- Keeps a rotating part from sliding off the end of a fixed pin, in two places on a lift mast. One design should serve both.
- Place 1: the inner ring of a ball bearing, bore 50, outside 70. Datum is the ring's outer face. The pin ends 1.2 below it and has an M10 thread 20 deep. Beyond the 70 diameter the seal and outer ring turn and must not be touched.
- Place 2: a plastic cable pulley, bore 30, outside 168, turning on a 29.9 journal. The journal stands 0.3 proud of the pulley and has an 11 mm through hole for an M10 screw.
- Load: up to 1.1 kN sideways, 5% of the 22 kN on the chain sheave at place 1.
- Dusty hall, some chain oil.
- 400 a year.

Both places need a plain disc drawn up by a central M10 screw. At the bearing it must cover the 50 bore and stay inside the ring's 70, so it is 62 across: 6 mm of seat all round and 4 clear of the seal. Because the pin ends 1.2 below the ring, the disc clamps the ring and not the pin. On the journal the same disc overlaps the pulley's 30 bore by 16 all round, and the journal's 0.3 keeps the pulley free.

The disc is 10.7 thick. A 90 degree countersink, 23 across, takes the screw head below the face and leaves 4.7 of plain hole under it.

It is turned from free-cutting bar in two chuckings, with a 1.5 chamfer on the outer edge, and blackened.

CAD program (CadQuery, mm):

```python
"""End cap."""

import cadquery as cq

CAP_D = 62
CAP_T = 10.7
CAP_MOUTH = 23
CLEAR = {3: 3.4, 4: 4.5, 5: 5.5, 6: 6.6, 8: 9, 10: 11, 12: 13.5, 16: 17.5, 20: 22}

mouth = CAP_MOUTH

r = CAP_D / 2
result = (
    cq.Workplane("XY")
    .circle(r)
    .extrude(CAP_T)
    .faces(">Z")
    .edges()
    .chamfer(1.5)
    .faces(">Z")
    .workplane(origin=(0, 0, CAP_T))
    .cskHole(CLEAR[10], mouth, 90)
)
```
